An operator locks each folding arm of a spraying drone with this part, using bare or gloved fingers. It runs in an M10 x 1 thread through an aluminium tab 8.7 mm thick. The datum is the tab's outer face. The arm's moving half has its face 9 mm below that, with a 60° conical seat, 8.4 mm wide, over a 4.5 mm hole, set 0.1 mm to one side of the thread's axis. When shut, the part must fill that seat and resist about 1 kN sideways. Four turns must free the arm.

A spring ball in the tab, 10 mm from the axis, rises up to 0.8 mm and should click. A keeper with a 4 mm shoulder stands 15.3 mm from the axis, and its 7 mm head begins 6 mm above the tab. The part must not come out or shake loose in rain and chemicals. Make 1,800 a year.

Everything but the detents and a cross hole is round, so it is turned from bar. Stainless 303 cuts freely and needs no plating in the thread; it is blackened.

The 60° tip is 8.2 mm wide at the seat's mouth and reaches 3.7 mm in. Four turns of 1 mm pitch lift it 4 mm, which clears the seat by 0.3 mm.

The knob is 20 mm across and 8 mm high, knurled for wet fingers (the knurl isn't drawn) and hollowed to save mass. Its 26 mm rim, 1.6 mm thick, rides 0.4 mm above the tab. After 4 mm of lift it meets the keeper's head, so the screw stays captive.

Twelve 1.8 mm detents under the knob give a click every 30° over the last 0.4 turn. A 3 mm cross hole in the thread holds a polyurethane pellet, which stands 0.2 mm proud and drags over the whole travel.

The model, in FreeCAD:

```python
"""Lock screw. z = 0 is the knob's underside, 0.4 above the tab's outer face when shut; the tip points to -z.
LOCK_FACE, TAB_OUT and KNOB_Y are distances from the arm's axis."""

import math
import FreeCAD as App
import Part
from FreeCAD import Vector

X = Vector(1, 0, 0)
Z = Vector(0, 0, 1)
LEAD_IN = 0.5
SOFT_GRIP = 0.4  # rubber is stretched or squeezed by this on the diameter
LOCK_FACE = 23
TAB_OUT = 32
LOCK_M = 10
LOCK_RELIEF_W = 2
LOCK_RELIEF_D = 8.4
CONE_ANGLE = 60
CONE_SEAT_D = 8.4
CONE_REACH = 3.7
CONE_DRAW = 0.1  # the moving half's seat lies so far outboard of the screw, whose cone thus draws the arm's two halves together
CONE_SLOPE = math.tan(math.radians(CONE_ANGLE / 2))
KNOB_D, KNOB_T, KNOB_Y, KNOB_RIM_D, KNOB_RIM_T, KNOB_HOLLOW = 20, 8, TAB_OUT + 0.4, 26, 1.6, (15, 5.5)
DETENT_R = 10
DETENT_HOLES = 12
DETENT_HOLE = 1.8
PELLET_D, PELLET_L, PELLET_Z = 3, 3, -6  # drags in the thread over the whole travel


def polar(r, degrees):
    return r * math.cos(math.radians(degrees)), r * math.sin(math.radians(degrees))


def turned(points):
    """Revolves a half section of (radius, z) about z."""
    corners = [Vector(r, 0, z) for r, z in points]
    face = Part.Face(Part.makePolygon(corners + corners[:1]))
    return face.revolve(Vector(0, 0, 0), Z, 360)


CONE_R = CONE_SEAT_D / 2 - CONE_DRAW  # at the moving half's face
LOCK_THREAD_END = LOCK_FACE + (LOCK_M / 2 - CONE_R) / CONE_SLOPE - KNOB_Y
LOCK_PROFILE = [
    (CONE_R - CONE_REACH * CONE_SLOPE, LOCK_FACE - CONE_REACH - KNOB_Y),
    (LOCK_M / 2, LOCK_THREAD_END),
    (LOCK_M / 2, -LOCK_RELIEF_W),
    (LOCK_RELIEF_D / 2, -LOCK_RELIEF_W),
    (LOCK_RELIEF_D / 2, 0),
    (KNOB_RIM_D / 2, 0),
]
KNOB_PROFILE = [
    (KNOB_RIM_D / 2, KNOB_RIM_T),
    (KNOB_D / 2, KNOB_RIM_T),
    (KNOB_D / 2, KNOB_T - LEAD_IN),
    (KNOB_D / 2 - LEAD_IN, KNOB_T),
    (KNOB_HOLLOW[0] / 2, KNOB_T),
    (KNOB_HOLLOW[0] / 2, KNOB_T - KNOB_HOLLOW[1]),
]
PELLET_FLOOR = (LOCK_M + SOFT_GRIP) / 2 - PELLET_L
DETENTS = [polar(DETENT_R, 360 / DETENT_HOLES * k) for k in range(DETENT_HOLES)]

blank = turned([(0, LOCK_PROFILE[0][1]), *LOCK_PROFILE, *KNOB_PROFILE, (0, KNOB_PROFILE[-1][1])])

bores = [Part.makeCylinder(DETENT_HOLE / 2, 0.8, Vector(x, y, 0), Z) for x, y in DETENTS]
bores.append(Part.makeCylinder(PELLET_D / 2, LOCK_M / 2, Vector(PELLET_FLOOR, 0, PELLET_Z), X))

result = blank.cut(bores)
Part.show(result)
```
